The whole digging head of an underwater robot swings on this piece, which is welded through the head's two steel cheek plates. Measured from the robot's middle, the cheeks stand from 30 to 39.5 mm on each side and the fixed hinge lugs begin at 104 mm; a bronze bush with a 25 mm seat, 18 mm long, and a 3.5 mm flange of 34 mm diameter goes into each end, with 0.5 mm of play at the lug. A push on one corner of the head loads one bush with 9 kN across the axis, in silty fresh water; 60 are needed a year.

The lugs are 208 mm apart. Two flanges and the play take 8 mm, which leaves a length of 200 mm. Using all of it sets the bushes as far apart as possible, and that keeps the force from a corner push down.

The ends overhang the cheeks. The bush's middle is 91 mm out and the cheek's outer face 39.5, so 9,000 N × 51.5 mm = 464 Nm bends the tube there. With 36 mm outside and 25 mm inside, the section modulus is 3,515 mm³ and the stress 132 MPa. A 30 mm tube would see 338 MPa, above the yield of S235.

The 36 mm outside also backs the 34 mm flanges fully. Thick-walled S235 tube is sawn to length and welded in. The 25 mm bore is then reamed right through, so both bush seats line up after the weld's distortion.

CAD program (build123d, mm):

```python
"""Hinge tube. Welded through both cheeks, and reamed through for its bushes afterwards.

z runs along the tube from one end, so the robot's middle lies at z = 100."""

from build123d import *

PITCH = {3: 0.5, 4: 0.7, 5: 0.8, 6: 1.0, 8: 1.25, 10: 1.5, 12: 1.75}
BUSH_D = 25
HINGE_TUBE_D = 36
HINGE_TUBE_L = 200
Z = Vector(0, 0, 1)
UP = (Align.CENTER, Align.CENTER, Align.MIN)


def place(origin, z=Z, x=None):
    return Location(Plane(origin=origin, x_dir=x, z_dir=z))


def tap_drill(d, pitch=None):
    return round(d - (pitch or PITCH[d]) + 0.01, 1)


def pilot_depth(d, depth):
    return depth + 2 * PITCH[d]


def bore(holes):
    """Drills, reams and taps the part that is being built."""
    for h in holes:
        with Locations(place(h.at, h.along)):
            Cylinder(h.d / 2, h.depth, align=UP, mode=Mode.SUBTRACT)
            if h.kind == "blind":
                Cylinder(tap_drill(h.d) / 2, pilot_depth(h.d, h.depth), align=UP, mode=Mode.SUBTRACT)


def annulus(outside, inside):
    with BuildSketch() as sketch:
        Circle(outside / 2)
        Circle(inside / 2, mode=Mode.SUBTRACT)
    return sketch.sketch


sketch = annulus(HINGE_TUBE_D, BUSH_D)
thickness = HINGE_TUBE_L
holes = ()

with BuildPart() as p:
    extrude(sketch, amount=thickness, dir=Z)
    bore(holes)

result = p.part
```
